An angle sensor rides on a robot joint's drive shaft, and its case must be kept from turning along. The part that does so is clamped between three lower pillars and three upper posts, all hexagons 5 mm across flats joined by M3 studs, at a radius of 18 mm from the shaft and at 60°, 180° and 300°. It holds a steel pin, 2 mm thick and 8 mm long, upright at radius 16.5 mm and 240°; the pin enters a slot in the sensor's ear, which is 1.5 mm thick and begins 3.3 mm above the part. A coupling hub turns in the middle, sweeping a circle of 17.6 mm with its screw, and must lift out upwards. The pin feels only the sensor's friction, but the posts carry the drive and its 0.6 N m. The joint works in dry air; nine are wanted a year.

This is a flat job: three clamped points, one pin and a hole in the middle. I laser cut it from 2 mm 6061-T6 sheet, which needs no tooling for nine pieces.

The central hole is 20 mm across. It clears the turning hub and its screw by 1.2 mm all round, so the hub can be drawn up through it with the drive.

Around the hole runs a ring with an outside diameter of 30 mm. Lobes 7.5 mm wide reach out from it to the three pillars, each with a 3.4 mm hole. They are wider than the 5 mm hexagons, which therefore clamp on full metal.

A fourth lobe carries the pin, midway between two pillars. Its hole is reamed in a jig to 1.98 mm, so the pin is a press fit. With 2 mm of its length in the sheet, 6 mm stands up, enough to pass through the sensor's ear.

The model, in CadQuery:

```python
"""Sensor plate."""

import math
import cadquery as cq

PIN_PRESS = 0.02
M3_CLEAR = 3.4
TIE_R, TIE_ANGLES = 18, (60, 180, 300)
SENSOR_PLATE_T, SENSOR_PLATE_D, SENSOR_LOBE_D, SENSOR_HOLE_D = 2, 30, 7.5, 20  # the coupling's hub lifts out through it
POT_EAR_R = 16.5
POT_EAR_ANGLE = 240
PIN_D = 2
PIN_HOLE = PIN_D - PIN_PRESS


def polar(radius, angle):
    return radius * math.cos(math.radians(angle)), radius * math.sin(math.radians(angle))


TIE_XY = [polar(TIE_R, a) for a in TIE_ANGLES]
PIN_XY = polar(POT_EAR_R, POT_EAR_ANGLE)

plate = cq.Workplane("XY").circle(SENSOR_PLATE_D / 2).extrude(SENSOR_PLATE_T)
for reach, angle in [(TIE_R, a) for a in TIE_ANGLES] + [(POT_EAR_R, POT_EAR_ANGLE)]:
    plate = plate.union(
        cq.Workplane("XY")
        .center(*polar(reach / 2, angle))
        .slot2D(reach + SENSOR_LOBE_D, SENSOR_LOBE_D, angle)
        .extrude(SENSOR_PLATE_T)
    )

result = (
    plate.faces(">Z")
    .workplane(origin=(0, 0, 0))
    .hole(SENSOR_HOLE_D)
    .pushPoints(TIE_XY)
    .hole(M3_CLEAR)
    .pushPoints([PIN_XY])
    .hole(PIN_HOLE)
)
```
